Design the outer half of a small gearbox that drives and carries a robot's wheel. It closes the gears in and steadies the free ends of two steel pins.

Datum: wheel axle; y rearward, z up, depth outward from the motor's face.

- Inner half: rim at depth 9.8, a tangent outline round circles (y, z, radius): (0, 0, 19.9), (-38.1, 5, 13.4), (-53.2, 1.3, 4.8), (-47, -4.5, 6.7), (-40.8, -10.3, 4.8), (-20.9, -1.5, 17.3).
- Bosses for 2.2 mm screws: (-23.5, 16.4), (-35.3, -12.5), (16, -14.2).
- Pins: 2 mm, ending at depth 14.9 with 0.2 mm chamfers, at (-38.1, 5) and (-20.9, -1.5).
- Their gears end at depths 9.0 and 13.8. The axle gear, radius 17.3, ends at 13.7.
- The second pin pushes sideways with up to 28 N.
- A wall passes at depth 16.4.
- Grease inside, wet dust outside.
- 50,000 a year.

The second pin decides the material. The gear beside it ends at 13.8 mm and the pin at 14.9 mm, so after the lead-in and the pin's chamfer only 0.3 mm of full bore bears: 28 N / (2 x 0.3 mm) = 47 MPa. Glass-filled nylon takes that in compression; I wouldn't ask it of ABS. Stock pins won't do, though: at this length they may be 0.5 mm short or long. A short one misses the full bore, and a long one meets the bore's floor at 15.1 mm and holds the lid 0.3 mm open. So I ask the designer of the inner half, which holds the pins, to order them 14 mm long within 0.1 mm, with chamfers of 0.2 mm at most. The longest then ends at 15.0 mm, clear of the floor, and at least 0.2 mm bears, at 28 N / (2 x 0.2 mm) = 70 MPa, which the nylon still takes. Moulding puts both pin bores and all screw seats in one piece.

The lid is a shell with 1.7 mm sides, 6.2 mm deep, and ends at 16 mm, short of the wall. A 5 mm boss reaches down to each gear, to 9.2 and 14.0 mm, and leaves 0.2 mm of end play. The bores are 2.04 mm with chamfered mouths, so the pins find their way in, the first 5.7 mm before the lid is home and the second 0.9 mm. They are blind, which keeps wet dust out.

Three 7 mm columns carry the screws, with the heads sunk below the face. Where they stand out through the shell's side, they narrow toward the outer face. With the same taper inside the shell they would widen toward the rim, by 0.05 mm a side, and drag on the mould's core. So their faces inside the shell taper the other way, from 6.8 mm at the floor to 6.7 mm at the rim, which is slim enough to raise no ledge on the outside.

The model, in OpenSCAD:

```openscad
// Left arm lid. The origin is on the floor under the robot's middle, with x toward its left;
// the brief's datum, the axle at the motor's face, lies at (115.6, 0, 31.5).

$fn = 96;
eps = 0.01;

DRAFT = 0.6;
CLEAR = 2.5;
SINK = 4.7;
LEAD_IN = 0.4;  // chamfer on the mouth of a seat
WHEEL_D = 63;
AXLE = [0, WHEEL_D / 2];
PIVOT = [-47, 27];
ARM_X = 115.6;
ARM_SPLIT = 9.8;
ARM_W = 16;
ARM_R = 20;
GEAR_WALL = 1.8;
ARM_CHAMFER = 0.5;
ARM_SCREWS = [[-23.5, 47.9], [-35.3, 19], [16, 17.3]];
PINION_TEETH = 10;
PINION_MODULE = 0.5;
SHIFT = 0.3;
WHEEL_STAGES = [[PINION_MODULE, PINION_TEETH, 42], [0.6, 13, 48], [0.7, 12, 48]];
WHEEL_PLANES = [[2.1, 4.9], [5.2, 8.8], [9.1, 13.7]];  // from the motor's face
SECOND_GEAR_ANGLE = 184;
PIN_D = 2;
WHEEL_MOTOR_SCREW_R = 8.5;  // 370 can

function polar(centre, r, angle) = centre + r * [cos(angle), sin(angle)];
function bearing_of(a, b) = atan2(b[1] - a[1], b[0] - a[0]);
function centres(stage) = stage[0] * (stage[1] + stage[2]) / 2;
function tip_r(stage) = stage[0] * (stage[2] / 2 + 1 - SHIFT);

SECOND_GEAR = polar(AXLE, centres(WHEEL_STAGES[2]), SECOND_GEAR_ANGLE);
GEAR_SPAN = norm(SECOND_GEAR - PIVOT);
FIRST_GEAR_ANGLE = bearing_of(PIVOT, SECOND_GEAR)
    + acos((pow(GEAR_SPAN, 2) + pow(centres(WHEEL_STAGES[0]), 2) - pow(centres(WHEEL_STAGES[1]), 2))
           / (2 * GEAR_SPAN * centres(WHEEL_STAGES[0])));
FIRST_GEAR = polar(PIVOT, centres(WHEEL_STAGES[0]), FIRST_GEAR_ANGLE);
WHEEL_MOTOR_SCREWS = [for (a = [90, -90]) polar(PIVOT, WHEEL_MOTOR_SCREW_R, FIRST_GEAR_ANGLE + a)];

inside = ARM_W - GEAR_WALL;
first_seat = WHEEL_PLANES[1][1] + 0.4;
second_seat = WHEEL_PLANES[2][1] + 0.3;

// A disc extruded from height z0, where it has its size, to z1, narrowing by the draft.
// It also runs on past z0 by over, on the same taper.
module disc(d, at, z0, z1, over = 0, draft = DRAFT) {
    h = abs(z1 - z0);
    translate([at[0], at[1], z0])
        mirror([0, 0, z1 < z0 ? 1 : 0])
            translate([0, 0, -over])
                cylinder(h = h + over, r1 = d / 2 + over * tan(draft), r2 = d / 2 - h * tan(draft));
}

module discs(points, d, z0, z1, over = 0) {
    for (at = points) disc(d, at, z0, z1, over);
}

module hole(at, d, z0, z1) {
    translate([at[0], at[1], z0]) cylinder(h = z1 - z0, d = d);
}

// Chamfers the mouth of a hole that runs up from height z.
module lead_in(at, d, z) {
    translate([at[0], at[1], z - eps])
        cylinder(h = LEAD_IN + 0.1 + eps, r1 = d / 2 + LEAD_IN + eps, r2 = d / 2 - 0.1);
}

module arm_outline(inset, z0, z1, over = 0) {
    room = 0.8 + GEAR_WALL - inset;
    circles = [
        [AXLE, ARM_R - inset],
        [FIRST_GEAR, tip_r(WHEEL_STAGES[0]) + room],
        [WHEEL_MOTOR_SCREWS[0], 2.3 + room],
        [PIVOT, 4.2 + room],
        [WHEEL_MOTOR_SCREWS[1], 2.3 + room],
        [SECOND_GEAR, tip_r(WHEEL_STAGES[1]) + room]
    ];
    hull()
        for (c = circles) disc(2 * c[1], c[0], z0, z1, over);
}

module shell() {
    difference() {
        union() {
            // the outer face has a chamfered edge
            hull() {
                arm_outline(0.1, ARM_SPLIT, ARM_W - ARM_CHAMFER);
                arm_outline(0.1 + ARM_CHAMFER, ARM_SPLIT, ARM_W);
            }
            discs(ARM_SCREWS, 7, ARM_SPLIT, ARM_W);
        }
        arm_outline(GEAR_WALL, ARM_SPLIT, inside, eps);
    }
}

module lid() {
    difference() {
        union() {
            shell();
            // inside the shell the columns narrow toward the rim, to let go of the core
            discs(ARM_SCREWS, 6.8, inside, ARM_SPLIT, eps);
            disc(5, FIRST_GEAR, inside, first_seat, eps);
            disc(5, SECOND_GEAR, inside, second_seat, eps, 0);
        }
        // for pins 14 +- 0.1 long
        for (at = [FIRST_GEAR, SECOND_GEAR]) hole(at, PIN_D + 0.04, 5, 15.1);
        lead_in(FIRST_GEAR, PIN_D + 0.04, first_seat);
        lead_in(SECOND_GEAR, PIN_D + 0.04, second_seat);
        discs(ARM_SCREWS, SINK, ARM_W, ARM_SPLIT + 1.6, eps);
        for (at = ARM_SCREWS) hole(at, CLEAR, ARM_SPLIT - eps, ARM_W + eps);
    }
}

translate([ARM_X, 0, 0]) rotate([90, 0, 90]) lid();
```
